- Function: a vacuum-tight, conducting link from a copper cup to a glass ring at the earthed end of a capacitor.
- All heights are from the shoulder inside the cup's mouth.
- Cup: socket 78.5 mm in diameter and 8 mm deep above that shoulder; the cup's bore below it is 76.5 mm.
- Glass: fused to both faces of the metal at 83.5 mm diameter, from 23 to 27.5 mm. Its expansion is 3.3e-6 per K.
- End load from the air: 555 N. Pressure outside 1 bar, inside 1e-7 mbar.
- The cup joint is brazed at 750 °C before the glass is fused on; service is −20 to 87 °C.
- Braze gaps: below 0.12 mm.
- 1,000 a year.

Two joints with different demands sit 15 mm apart: a stiff one in the cup and a yielding one in the glass.

The cup end is a plain ring of oxygen-free copper, 78.4 mm outside with a 1 mm wall. It stands squarely on the shoulder and leaves 0.05 mm a side for braze. Its outside runs straight for 8 mm, so the whole socket is filled before the flare begins.

The flare takes it out to the 83.5 mm rim over 10 mm, with 15 mm bend radii. The last part is turned thin on a plug after spinning. It is 0.09 mm thick where the glass begins and 0.04 mm at the tip, 26 mm from the shoulder. Copper shrinks about five times as much as the glass, and a rim this thin yields instead of breaking the bond. The air loads it to 555 / (π × 83.5 × 0.09) = 24 MPa. Paint covers the exposed outside.

CAD program (CadQuery, mm):

```python
"""Seal sleeve."""

import cadquery as cq

FIT = 0.05  # comes off the shaft in braze joints and sliding fits
SEAL_WALL = 1
FLARE_R = 15
FEATHER_L, FEATHER_ROOT, FEATHER_TIP, FEATHER_IN = 6, 0.14, 0.04, 3  # the thinned rim leaves the glass 0.09 thick
SLEEVE_RIM_D, SLEEVE_FLARE = 83.5, 10
SOCKET_D, SOCKET_L = 78.5, 8  # the sleeve stands on a shoulder in the cup
BEAD_L = 4.5
GLASS_Z = 52.5
GLASS_L = 42
CUP_Z = 153
CUP_L = 39
SLEEVE_D = SOCKET_D - 2 * FIT
SLEEVE_Z = CUP_Z - CUP_L + SOCKET_L
SLEEVE_L = SLEEVE_Z - (GLASS_Z + GLASS_L + BEAD_L - FEATHER_IN)


def half_section(*corners):
    """The sketch of a round piece, from corners (diameter, z) or (diameter, z, fillet radius)."""
    points = [(d / 2, z) for d, z, *_ in corners]
    sketch = cq.Sketch().polygon(points + points[:1])
    for d, z, *radius in corners:
        if radius:
            sketch.vertices(cq.selectors.NearestToPointSelector((d / 2, z, 0))).fillet(radius[0]).reset()
    return sketch


def seal_faces(d, rim_d, length, flare):
    """Outside and inside of a copper shell that flares and thins to a feather edge, which yields as the glass on it cools."""
    root = length - FEATHER_L
    return ([(d, root - flare, FLARE_R), (rim_d + 2 * FEATHER_ROOT, root, FLARE_R), (rim_d + 2 * FEATHER_TIP, length)],
            [(d - 2 * SEAL_WALL, root - flare, FLARE_R), (rim_d, root, FLARE_R), (rim_d, length)])


SLEEVE_OUTSIDE, SLEEVE_INSIDE = seal_faces(SLEEVE_D, SLEEVE_RIM_D, SLEEVE_L, SLEEVE_FLARE)

wall = half_section((SLEEVE_D, 0), *SLEEVE_OUTSIDE, *SLEEVE_INSIDE[::-1], (SLEEVE_D - 2 * SEAL_WALL, 0))
sleeve = cq.Workplane("XZ").placeSketch(wall).revolve(360, (0, 0, 0), (0, 1, 0))

result = sleeve
```
